- Covers a servo motor's brake, centres its resolver and carries two cable sockets. Stations are mm behind the mounting face.
- Rear shield: spigot 59.97 with an O-ring at 122, end face at 124; three M3 threads on a 50 circle at 90°, 210° and 330°. Its 60.8 rim and 7.4 wide ears with M4 heads, on a 68 circle, reach 120; the ear at 45° is widened to 51°. A 2 mm dowel at radius 32.8, 53° from the right seen from behind, ends at 124.
- Housing ends at 109, 65 square; a 0.5 gasket lies against it.
- Brake and leads: radius 27.5, stations 124 to 149; the brake's three ears, up to station 127, reach 27.8. The earth screw's washer, at 75° and station 125, reaches radius 28.2. A guard tube, 45 outside, ends at 151.
- Resolver stator: 36.83 × 16 from 153, turned up to 20° each way, then clamped by its rear groove. Its leads run forward.
- Socket plate on top at 134.2: lead holes 17 wide, 26.5 apart; M2.5 screws at 56 × 23.5.
- Shaft ends at 175.5; the rear must open. Its lid is 60.6 square and 3 thick, with four M3 screws on a 68 circle and a 55.6 ring that backs a 56 × 1.5 O-ring.
- IP64; 3000 a year.

Resolver accuracy depends on one thing here: its seat must share an axis with the register on the rear shield. Both are bored in one holding, 36.86 and 60 mm, from a sawn length of 6063-T6 extrusion.

The profile has a 33 mm bore with three notches. Boring from both ends leaves a web from station 149 to 164.7 that holds the resolver. The notches remain in it, and their 17 mm width lets the leads move as the stator is turned. The web's rear face is level with the flank of the clamp groove, so flat cleats reach in. Three long M3 screws also bear on it.

The box seats on the shield at station 124. Its front face stops at 109.4, so the seam squeezes the gasket from 0.5 to 0.4 mm. The 57 mm chamber clears the leads by 1 mm, the brake's ears by 0.7 mm and the earth washer by 0.3 mm, and leaves 4 mm of wall at mid-face. Grooves 1.15 deep round the lead holes take O-rings.

CAD program (FreeCAD, mm):

```python
"""Rear box. z is the station behind the motor's mounting face; y points up, to the sockets."""

import math
import FreeCAD as App
import Part
from FreeCAD import Vector

SQUARE = 65
LEAD = 0.5  # lead-in chamfer
EDGE = 0.3  # broken edge
DIAGONAL = 45
CORNER_D = 79.5
REGISTER_D = 60
GLAND_DEPTH = 1.15
GLAND_W = 2
DOWEL_SEAT = 5
DOWEL_R = 32.8
DOWEL_ANGLE = 53
DOWEL_HOLE = 2.1
TIE_R = 34
BOX_Z = 109
REAR_Z = 182
PROFILE_FILLET = 0.4
BRAKE_Z = 124
WIDE_EAR_ANGLE = 51  # one ear is widened so far, to take the dowel
GUARD_D = 45
FULL_CORNER_Z, BEVEL_Z, BEVEL = 116.5, 160, 6
SEAM = 0.4
BOX_FACE_Z = BOX_Z + SEAM
CHAMBER_D, WEB_Z, WEB_BORE, REAR_ROOM_D = 57, 149, 33, 56
GUARD_SEAT_D, GUARD_SEAT_Z = GUARD_D + 0.05, 151
RIM_POCKET_D, EAR_POCKET_D, EAR_POCKET_Z = 61.4, 7.8, 120.3
BOX_SCREWS = 3
BOX_SCREW_R = 25
BOX_SCREW_HOLE = 3.6
LEAD_HOLE_D, LEAD_HOLE_DEPTH = 17, 15.5  # under each receptacle
WEB_WAY, WEB_WAY_ANGLE = (27.6, 17, 5), 124  # three notches (reach, width, corner), the first for the resolver's leads
RESOLVER_Z = 153
RESOLVER_L = 16
RESOLVER_RIM = 1.98
RESOLVER_GROOVE_W = 2.36
RESOLVER_SEAT_D = 36.86
WEB_REAR_Z = RESOLVER_Z + RESOLVER_L - RESOLVER_RIM - RESOLVER_GROOVE_W  # level with the flank of the clamp groove
CLEAT_R = 21.5
CLEAT_ANGLES = (45, 165, 285)
CLEAT_RELIEF, CLEAT_RELIEF_DEPTH = (24.3, 10, 3.5), 0.3  # each cleat rocks on its heel until its toe grips
LID_POCKET = 61
LID_FILLET = 7
LID_T = 3
LID_Z = REAR_Z - LID_T
LID_GLAND_D = REAR_ROOM_D + 2 * GLAND_W
LID_SCREW_R = 34
PLATE_Z = 134.2
PLATE_SCREWS = (56, 23.5)
SOCKET_GLAND = (19, 19 + 2 * GLAND_W)  # O-rings under and over the plate; its screw holes lie outside them
SOCKET_PITCH = 26.5
PITCH = {2.5: 0.45, 3: 0.5, 4: 0.7}
PLATE_THREAD, LID_THREAD, CLEAT_THREAD = 6, 8, 4.9

Z_AXIS = Vector(0, 0, 1)


def polar(r, angle):
    return Vector(r * math.cos(math.radians(angle)), r * math.sin(math.radians(angle)), 0)


def circle_of(r, count, first=0):
    return [polar(r, first + k * 360 / count) for k in range(count)]


def corners_of(w, h):
    return [(sx * w / 2, sy * h / 2) for sx, sy in ((1, 1), (-1, 1), (-1, -1), (1, -1))]


BOX_SCREW_SPOTS = circle_of(BOX_SCREW_R, BOX_SCREWS, 90)
CLEAT_SPOTS = [polar(CLEAT_R, angle) for angle in CLEAT_ANGLES]
LID_SCREW_SPOTS = circle_of(LID_SCREW_R, 4, DIAGONAL)
DOWEL_SPOT = polar(DOWEL_R, DOWEL_ANGLE)
SOCKET_SPOTS = [(SOCKET_PITCH / 2, 0), (-SOCKET_PITCH / 2, 0)]
PLATE_SCREW_SPOTS = corners_of(*PLATE_SCREWS)


def polygon_face(points):
    return Part.Face(Part.makePolygon(points + points[:1]))


def turned(outline):
    """Revolves a closed outline of (diameter, z) about z."""
    half = polygon_face([Vector(d / 2, 0, z) for d, z in outline])
    return half.revolve(Vector(0, 0, 0), Z_AXIS, 360)


def drill_depth(thread, length):
    return length + 3 * PITCH[thread]


def tapped_hole(thread, length):
    """A blind tapped hole from z = 0 downward, with its tap drill's run-out and point."""
    core, depth = thread - PITCH[thread], drill_depth(thread, length)
    return turned([(0, 0), (thread, 0), (thread, -length), (core, -length), (core, -depth), (0, -depth - 0.3 * core)])


def dowel_hole(d, z, depth):
    """A blind hole at the dowel's spot from z, rearward if depth is positive."""
    hole = turned([(0, z), (d, z), (d, z + depth), (0, z + depth + math.copysign(0.3 * d, depth))])
    return hole.translated(DOWEL_SPOT)


def bored(outline):
    """All that lies inside an open outline of (diameter, z)."""
    return turned([(0, outline[0][1]), *outline, (0, outline[-1][1])])


EAR_FILLET = 3.5


def arc(centre, r, start, span):
    return Part.Arc(*[centre + polar(r, start + k * span / 2) for k in range(3)]).toShape()


def eared_disc(d, ear, root):
    """A disc with an ear round each tie screw; the one at the dowel is wider, so it fits one way only."""
    half, ears = ear / 2, [(DIAGONAL, WIDE_EAR_ANGLE), *[(DIAGONAL + k * 90,) * 2 for k in (1, 2, 3)]]
    root_at = math.sqrt((d / 2 + root) ** 2 - (half + root) ** 2)  # along an ear, where its root radius begins
    spread = math.degrees(math.atan2(half + root, root_at))

    def flank(along, side, angle):
        return polar(along, angle) + polar(half, angle + side * 90)

    edges = []
    for (first, last), (following, _) in zip(ears, ears[1:] + ears[:1]):
        edges.append(arc(polar(d / 2 + root, first - spread), root, first - spread + 180, spread - 90))
        edges.append(Part.LineSegment(flank(root_at, -1, first), flank(TIE_R, -1, first)).toShape())
        if last > first:
            edges.append(arc(polar(TIE_R, first), half, first - 90, 90))
            edges.append(arc(Vector(0, 0, 0), TIE_R + half, first, last - first))
            edges.append(arc(polar(TIE_R, last), half, last, 90))
        else:
            edges.append(arc(polar(TIE_R, first), half, first - 90, 180))
        edges.append(Part.LineSegment(flank(TIE_R, 1, last), flank(root_at, 1, last)).toShape())
        edges.append(arc(polar(d / 2 + root, last + spread), root, last - 90, spread - 90))
        edges.append(arc(Vector(0, 0, 0), d / 2, last + spread, (following - last) % 360 - 2 * spread))
    return Part.Face(Part.Wire(edges))


FULL_D = SQUARE * math.sqrt(2)
BEVEL_R = (SQUARE - BEVEL) / math.sqrt(2)
BOX_FRONT_BORES = [(REGISTER_D + 2 * LEAD, EAR_POCKET_Z), (REGISTER_D, EAR_POCKET_Z + 2 * LEAD), (REGISTER_D, BRAKE_Z), (CHAMBER_D, BRAKE_Z),
                   (CHAMBER_D, WEB_Z), (GUARD_SEAT_D + 2 * EDGE, WEB_Z), (GUARD_SEAT_D, WEB_Z + EDGE), (GUARD_SEAT_D, GUARD_SEAT_Z)]
BOX_REAR_BORES = [(LID_GLAND_D, REAR_Z), (LID_GLAND_D, LID_Z - GLAND_DEPTH), (REAR_ROOM_D, LID_Z - GLAND_DEPTH), (REAR_ROOM_D, WEB_REAR_Z),
                  (RESOLVER_SEAT_D + 2 * EDGE, WEB_REAR_Z), (RESOLVER_SEAT_D, WEB_REAR_Z - EDGE), (RESOLVER_SEAT_D, RESOLVER_Z)]
BOX_TOP = App.Placement(Vector(0, SQUARE / 2, PLATE_Z), App.Rotation(Vector(1, 0, 0), -90))


def rounded_block(length, width, height, corner, point):
    block = Part.makeBox(length, width, height, point)
    return block.makeFillet(corner, [e for e in block.Edges if e.BoundBox.ZLength > height / 2])


def web_notch(angle, reach, width, corner, z, height):
    notch = rounded_block(reach, width, height, corner, Vector(0, -width / 2, z))
    return notch.rotated(Vector(0, 0, 0), Z_AXIS, angle)


def box_profile():
    """The extruded section: bevelled lower corners, and the web's bore with its three notches."""
    s, length = SQUARE / 2, REAR_Z - BOX_FACE_Z
    outline = [(s, s), (-s, s), (-s, -s + BEVEL), (-s + BEVEL, -s), (s - BEVEL, -s), (s, -s + BEVEL)]
    profile = polygon_face([Vector(x, y, BOX_FACE_Z) for x, y in outline]).extrude(Vector(0, 0, length))
    profile = profile.cut(Part.makeCylinder(WEB_BORE / 2, length, Vector(0, 0, BOX_FACE_Z)))
    for k in range(3):
        profile = profile.cut(web_notch(WEB_WAY_ANGLE + k * 120, *WEB_WAY, BOX_FACE_Z, length))
    corners = [e for e in profile.Edges
               if abs(math.hypot(e.CenterOfMass.x, e.CenterOfMass.y) - WEB_BORE / 2) < 0.01]
    return profile.makeFillet(PROFILE_FILLET, corners)


def ear_pocket():
    return eared_disc(RIM_POCKET_D, EAR_POCKET_D, EAR_FILLET)


box = box_profile()
box = box.cut(turned([(CORNER_D, BOX_FACE_Z), (2 * FULL_D - CORNER_D, BOX_FACE_Z),
                      (2 * FULL_D - CORNER_D, 2 * FULL_CORNER_Z - BOX_FACE_Z)]))
bevel = polygon_face([Vector(x, -BEVEL, z) for x, z in (
    (BEVEL_R, REAR_Z), (BEVEL_R, BEVEL_Z), (BEVEL_R + BEVEL, BEVEL_Z - BEVEL), (BEVEL_R + BEVEL, REAR_Z))])
bevel = bevel.extrude(Vector(0, 2 * BEVEL, 0))
for angle in (DIAGONAL, 180 - DIAGONAL):
    box = box.cut(bevel.rotated(Vector(0, 0, 0), Z_AXIS, angle))
box = box.cut(bored(BOX_FRONT_BORES))
box = box.cut(bored(BOX_REAR_BORES))
pocket = ear_pocket().translated(Vector(0, 0, BOX_FACE_Z))
box = box.cut(pocket.extrude(Vector(0, 0, EAR_POCKET_Z - BOX_FACE_Z)))
pocket_rim = [e for e in box.Edges
              if e.BoundBox.ZMax < BOX_FACE_Z + 0.01
              and all(math.hypot(v.X, v.Y) < CORNER_D / 2 - 1 for v in e.Vertexes)]
box = box.makeChamfer(EDGE, pocket_rim)
box = box.cut(dowel_hole(DOWEL_HOLE, EAR_POCKET_Z, DOWEL_SEAT))
for spot in BOX_SCREW_SPOTS:
    box = box.cut(Part.makeCylinder(BOX_SCREW_HOLE / 2, WEB_REAR_Z - WEB_Z, spot + Vector(0, 0, WEB_Z)))
for angle in CLEAT_ANGLES:
    box = box.cut(web_notch(angle, *CLEAT_RELIEF, WEB_REAR_Z - CLEAT_RELIEF_DEPTH, CLEAT_RELIEF_DEPTH))
for spot in CLEAT_SPOTS:
    box = box.cut(tapped_hole(3, CLEAT_THREAD).translated(spot + Vector(0, 0, WEB_REAR_Z)))
box = box.cut(rounded_block(LID_POCKET, LID_POCKET, LID_T, LID_FILLET, Vector(-LID_POCKET / 2, -LID_POCKET / 2, LID_Z)))
for spot in LID_SCREW_SPOTS:
    box = box.cut(tapped_hole(3, LID_THREAD).translated(spot + Vector(0, 0, LID_Z)))
for x, y in SOCKET_SPOTS:
    centre = BOX_TOP.multVec(Vector(x, y, 0))
    down = Vector(0, -1, 0)
    box = box.cut(Part.makeCylinder(LEAD_HOLE_D / 2, LEAD_HOLE_DEPTH, centre, down))
    gland = Part.makeCylinder(SOCKET_GLAND[1] / 2, GLAND_DEPTH, centre, down)
    gland = gland.cut(Part.makeCylinder(SOCKET_GLAND[0] / 2, GLAND_DEPTH, centre, down))
    box = box.cut(gland)
for x, y in PLATE_SCREW_SPOTS:
    hole = tapped_hole(2.5, PLATE_THREAD).translated(Vector(x, y, 0))
    box = box.cut(hole.transformed(BOX_TOP.toMatrix()))

result = box
Part.show(result)
```
